One side wall of a truck body, which also holds its charging points. Measure forward from the bulkhead and up from the floor. The bulkhead runs up to 1,406, the shelf's top is at 170, and the moulded cover begins at 157 forward. A 6 mm rail stands inside the wall from 127 forward, nearly the full height.

Charging block: centre 65 forward, 560 up; 130 x 140, M5 screws on 110 x 120; the terminals behind it need 80 x 80. Charger socket: centre 71 forward, 458 up; body 50 x 26, flange 88 x 44, M5 screws 36 either side. A mechanic's hand must reach in around 71 forward, between 660 and 1,030 up, through an opening that is normally shut.

The deck's edge hangs on this wall, and its castor springs push up with as much as 2.4 kN. 200 a year, dry indoor use.

The wall is flat, full of openings and partly structural, so it is one laser-cut 6 mm sheet of S235. The thickness gives M5 threads seven turns, so no nuts are needed inside a closed body.

It is 155 mm wide, which stops 2 mm short of the cover, and runs from the shelf to the bulkhead's top. The hand opening is 110 x 380 and leaves strips of only 16 and 29 mm beside it. The bulkhead, welded at right angles, stiffens the narrow one, and the inner rail backs the other. Four threads on 100 x 404 take a lid.

Below it come an 84 mm square window for the charging terminals and a 51 x 27 one for the socket, each with its own threads. The openings have rounded corners.

The part in CadQuery (millimetres):

```python
"""Far side plate, drawn flat: Y is up from the floor, forward is -X, and the bulkhead's face is at X = -165. Z = 0 is the outside."""

import cadquery as cq

SIDES = (-1, 1)


def grid(du, dv, centre=(0, 0)):
    return [(centre[0] + a * du / 2, centre[1] + b * dv / 2) for a in SIDES for b in SIDES]


MAST_BACK = -160
WALL_T = 5
WALL_X = MAST_BACK - WALL_T  # the bulkhead's face toward the body
BODY_TOP = 1406
SIDE_T = 6
SIDE_X = -320
SHELF_Z = 165  # the shelf's underside
SHELF_T = 5
SHELF_TOP = SHELF_Z + SHELF_T
SIDE_HATCH_AT = (-236, 845)
SIDE_HATCH = (110, 380)
HATCH_COVER_HOLES = grid(100, 404)
CHARGE_AT = (-230, 560)
CHARGE_WINDOW = (84, 84)
CHARGE_HOLES = grid(110, 120)
INLET_AT = (-236, 458)
INLET = (50, 26, 45)
INLET_HOLES = [(s * 36, 0) for s in SIDES]


def window(size, point, radius):
    return cq.Workplane("XY").center(*point).rect(*size).extrude(SIDE_T).edges("|Z").fillet(radius)


def holes(body, d, points):
    return body.faces(">Z").workplane(origin=(0, 0, 0)).pushPoints(points).hole(d)


CHARGE_TAPS = [(CHARGE_AT[0] + u, CHARGE_AT[1] + v) for u, v in CHARGE_HOLES]
INLET_TAPS = [(INLET_AT[0] + u, INLET_AT[1] + v) for u, v in INLET_HOLES]
HATCH_TAPS = [(SIDE_HATCH_AT[0] + u, SIDE_HATCH_AT[1] + v) for u, v in HATCH_COVER_HOLES]
charging = True

plate = (
    cq.Workplane("XY", origin=(SIDE_X, SHELF_TOP, 0))
    .rect(WALL_X - SIDE_X, BODY_TOP - SHELF_TOP, centered=False)
    .extrude(SIDE_T)
    .edges("|Z").edges("<X").edges(">Y")
    .fillet(30)
)
plate = plate.cut(window(SIDE_HATCH, SIDE_HATCH_AT, 20))
plate = holes(plate, 5, HATCH_TAPS)
if charging:
    plate = plate.cut(window(CHARGE_WINDOW, CHARGE_AT, 8))
    plate = plate.cut(window((INLET[0] + 1, INLET[1] + 1), INLET_AT, 4))
    plate = holes(plate, 5, CHARGE_TAPS + INLET_TAPS)

result = plate
```
